- Stops a heavy machine slide from lifting off its flat way, by reaching under the way's overhanging edge.
- Datum: the way's outer edge, x = 0 and positive outward; its running face, z = 0. The way is 60 thick and overhangs its seat by 40.
- The slide has a lip outside the way, from x = 3 to x = 100. On one side of the slide a tapered gib takes up the lip's first 10 to 20, so that the lip starts between x = 13 and x = 23. Its underside is at z = -60.04. At least 900 of its length is free.
- A PTFE liner 3 thick and 38 wide is to be bonded on and run under the way with 0.04 of play. It takes oil through a 4 mm hole at x = -19, halfway along.
- Lift: 35 kN on one plate, mostly on one half of its length.
- 32 a year.

A plate 880 long and 40 thick is milled from continuously cast ductile iron bar. It reaches 38 under the way, 2 short of the way's seat. A step 3 deep takes the liner, so one ground seat against the lip sets the running play at assembly.

The plate bends most along the line of its screws, 71 from the lift, where three holes of 20 leave 380 of each half's 440. Over half the length that is 6 × 35,000 × 71 / (380 × 40²) = 25 MPa, so the plate is stiff rather than highly stressed.

Six M20 threads run right through it, 150 apart and near the middle of the lip. The plate levers about its outer edge, so the screws see 35 × 119 / 48 = 87 kN, or about 29 kN on each of the three nearest.

Oil enters by a G1/8 port in the outer edge and a cross drilling to the liner's hole.

The model, in CadQuery:

```python
"""Keep plate. Its seat is ground at assembly to give the running play over the glued liners."""

import cadquery as cq

PLAY = 0.04
G18 = [(9.73, 10), (8.8, 13)]  # ISO 1179 port: diameter and depth of the thread, and of its core
WAY_T = 60
LINER_T = 3
LIP_W = 100
KEEP_L = 880
KEEP_T = 40
KEEP_HOOK = 38
KEEP_PITCH = 150

seat = -WAY_T - PLAY

# the plate, with the step for the liner
plate = (
    cq.Workplane("XZ")
    .polyline([
        (-KEEP_HOOK, seat - KEEP_T),
        (LIP_W, seat - KEEP_T),
        (LIP_W, seat),
        (LINER_T, seat),
        (LINER_T, seat - LINER_T),
        (-KEEP_HOOK, seat - LINER_T),
    ])
    .close()
    .extrude(KEEP_L / 2, both=True)
)

# tapped holes for the M20 keep screws
plate = (
    plate.faces(">Z")
    .workplane(origin=(52, 0, seat))
    .rarray(1, KEEP_PITCH, 1, 6)
    .hole(20)
)

# oil port and its drilling
for d, depth in [*G18, (6, LIP_W + KEEP_HOOK / 2 + 4)]:
    plate = (
        plate.faces(">X")
        .workplane(origin=(LIP_W, 0, seat - KEEP_T / 2))
        .hole(d, depth)
    )

# feed to the liner
plate = (
    plate.faces(">Z")
    .workplane(origin=(-KEEP_HOOK / 2, 0, seat))
    .hole(4, KEEP_T / 2)
)

result = plate
```
